The rear caster of our sorting robot must follow the floor, so it needs a trailing arm. Datum: the caster's swivel axis at the top of its plate, X forward, Z up.

The caster's plate is 44 × 44 mm and is held from below by four M5 × 10 screws on 32 × 32 mm; the plate itself takes 2 mm of their length. The arm turns 2° each way on a 6 mm cross pin at X 100, Z 4.8, between bush flanges 30.6 mm apart. Two 15 mm coil springs at Y ±52 press down on it through 16 mm washers, with up to 25 N each. An 8 mm shoulder screw stands upright inside each spring and must never guide or jam the arm.

The wheel touches the floor 15 mm behind the swivel and pushes up with 245 N at most, once stops inside the springs touch. Yearly need: 2,000.

All the interfaces lie in one flat layer, so the arm is a plate: a 48 mm square pad for the caster, a bar across for the springs and a 30 mm neck to the pin. It is laser-cut from 6061-T6, and the holes are made in one jig so that pin and caster stay square.

The pin's bore sets the thickness, not the load: at 245 N the bar beside the pad sees about 11 MPa. A 6 mm hole runs edgewise through the plate; 9.53 mm stock leaves nearly 1.8 mm above and below it, while 6.35 mm would leave under 0.2 mm. The same thickness takes all 8 mm of the caster screws' thread without nuts.

The bar is 24 mm wide, which supports the 16 mm washers all round. Its 10.5 mm holes leave 1.25 mm round the shoulder screws, more than the arm shifts in 2° of swing, so the screws only hold the springs and stops. The 30 mm neck leaves 0.3 mm of play at each bush.

The part in FreeCAD (millimetres):

```python
"""Swing arm."""

import FreeCAD as App
import Part
from FreeCAD import Vector

THICK = 9.53
LEAD_IN = 0.5
PIN_D = 6
CASTER_PLATE = 44
CASTER_HOLES = 32
CASTER_PAD = CASTER_PLATE + 4
POST_Y = 52
SWING_L, SWING_W, SWING_BAR_W, SWING_NOSE = 100, 30, 24, 8
GUIDE_HOLE_D = 10.5


def grid(dx, dy):
    return [(sx * dx / 2, sy * dy / 2) for sx in (1, -1) for sy in (1, -1)]


def upright_edges(shape):
    return [e for e in shape.Edges if e.BoundBox.ZLength > THICK / 2]


def swing_arm_plate():
    """A pad for the rear caster, a bar across for the springs, and a neck forward to the pivot."""
    bar_l = 2 * POST_Y + SWING_BAR_W
    pad = Part.makeBox(CASTER_PAD, CASTER_PAD, THICK, Vector(-CASTER_PAD / 2, -CASTER_PAD / 2, 0))
    bar = Part.makeBox(SWING_BAR_W, bar_l, THICK, Vector(-SWING_BAR_W / 2, -bar_l / 2, 0))
    neck = Part.makeBox(SWING_L + SWING_NOSE, SWING_W, THICK, Vector(0, -SWING_W / 2, 0))
    plate = pad.multiFuse([bar, neck]).removeSplitter()
    plate = plate.makeFillet(4, [e for e in upright_edges(plate) if e.CenterOfMass.x < SWING_L])
    nose_x = SWING_L + SWING_NOSE
    return plate.makeFillet(2, [e for e in upright_edges(plate) if e.CenterOfMass.x > nose_x - 0.01])


arm = swing_arm_plate()
for y in (-POST_Y, POST_Y):
    arm = arm.cut(Part.makeCylinder(GUIDE_HOLE_D / 2, THICK + 2, Vector(0, y, -1)))
for x, y in grid(CASTER_HOLES, CASTER_HOLES):
    arm = arm.cut(Part.makeCylinder(5 / 2, THICK + 2, Vector(x, y, -1)))  # M5

# 6 H7
pin_top = Vector(SWING_L, SWING_W / 2, THICK / 2)
down = Vector(0, -1, 0)
arm = arm.cut(Part.makeCylinder(PIN_D / 2, SWING_W + 2, pin_top - down, down))
arm = arm.cut(Part.makeCone(PIN_D / 2 + LEAD_IN, PIN_D / 2, LEAD_IN, pin_top, down))

result = arm
Part.show(result)
```
